A swivelling fork carrier needs a backbone between its front plate and the two lugs that turn on an upright pin. Heights are from the forks' underside, widths from the middle. The front plate is 770 wide and spans 152 to 559; fork hooks reach 20 behind it and 13 inside each edge. At their closest the forks start 100 from the middle. The lugs, each 31.75 thick and 174 wide, meet the rear at 343 to 375 and 748 to 780; the pin's axis lies 214 behind that face. Load and carrier weigh 18 kN, and the upper lug carries all of it. The gear that swings the carrier is fixed to that lug too. At both ends of the swing a fixed bar meets the rear face 300 out at height 489, with up to 12 kN. A camera plug needs a 24 mm hole at 235. Sixty a year.

The load path is a spine up the middle with arms behind the front plate, so the part is cut as that shape from one S355 plate, 25.4 thick. Plasma handles this thickness without tooling.

The spine is 190 wide, which leaves 5 mm to each fork at its closest setting. It is worst loaded at the upper lug: 18 kN × 0.226 m = 4.1 kN m. Its section modulus is 190 × 25.4² / 6 = 20,400 mm³, which gives 200 MPa. When the gear drives the carrier against the stop bar, 12 kN × 0.3 m = 3.6 kN m also twists the spine, with a shear of 3.6 kN m / (0.305 × 190 × 25.4²) = 96 MPa. Together that is √(200² + 3 × 96²) = 260 MPa, under the 345 MPa at which S355 of this thickness yields. The spine runs 8 above that lug, for the weld.

Two pairs of arms reach 375 out and back the front plate near its upper and lower edges. They stay 35 inside those edges, clear of the fork hooks. At 300 out the upper arm spans heights 450 to 524, so the stop bar strikes solid plate at 489.

Between the arms the plate is cut away to save weight, with 30 radii where they leave the spine. The 24 mm hole passes the camera's plug.

The part in build123d (millimetres):

```python
"""Carrier back. Its heights (z) start 95 below the forks' underside; x runs forward from the rear face."""

import math
from build123d import *

T25 = 25.4
T32 = 31.75
ARM_HIGH = 838
LUG_GAP = 5
LUG_HIGH = ARM_HIGH + LUG_GAP
SWIVEL_GEAR_Z = LUG_HIGH + T32
FORK_Z = 95
LIP_LOW, CARRIER_HALF = FORK_Z + 152, 385
LIP_HIGH = LIP_LOW + 407
CAMERA_AT = (70, 50, 36, 0, 330, 0)


def outline(*corners):
    """A face through corners (u, v), or (u, v, radius)."""
    points, ends, edges = [Vector(*c[:2]) for c in corners], [], []
    for i, (p, corner) in enumerate(zip(points, corners)):
        a, b = (points[i - 1] - p).normalized(), (points[(i + 1) % len(points)] - p).normalized()
        r, half = corner[2] if len(corner) > 2 else 0, math.radians(a.get_angle(b) / 2)
        ends.append((p + a * (r / math.tan(half)), p + b * (r / math.tan(half))))
        if r:
            edges.append(Edge.make_three_point_arc(ends[-1][0], p + (a + b).normalized() * (r / math.sin(half) - r), ends[-1][1]))
    edges += [Edge.make_line(a[1], b[0]) for a, b in zip(ends, ends[1:] + ends[:1]) if (a[1] - b[0]).length > 1e-6]
    face = Face(Wire.combine(edges)[0])
    return face if face.normal_at().Z > 0 else -face


def both_sides(*corners):
    """Corners on the right, followed by their mirror images."""
    return [*corners, *((-c[0], *c[1:]) for c in corners[::-1])]


def holes(d, spots):
    with Locations(*spots):
        Circle(d / 2, mode=Mode.SUBTRACT)


SPINE = 95

w = CARRIER_HALF - 10
with BuildPart() as plate:
    with BuildSketch(Plane.YZ):
        add(outline(*both_sides((w, LIP_LOW + 35, 10), (w, LIP_LOW + 105, 10), (SPINE, LIP_LOW + 120, 30), (SPINE, LIP_HIGH - 120, 30), (w, LIP_HIGH - 105, 10), (w, LIP_HIGH - 35, 10), (SPINE, LIP_HIGH - 35, 4), (SPINE, SWIVEL_GEAR_Z + 8, 8))))
        holes(24, [CAMERA_AT[3:5]])
    extrude(amount=T25)

result = plate.part
```
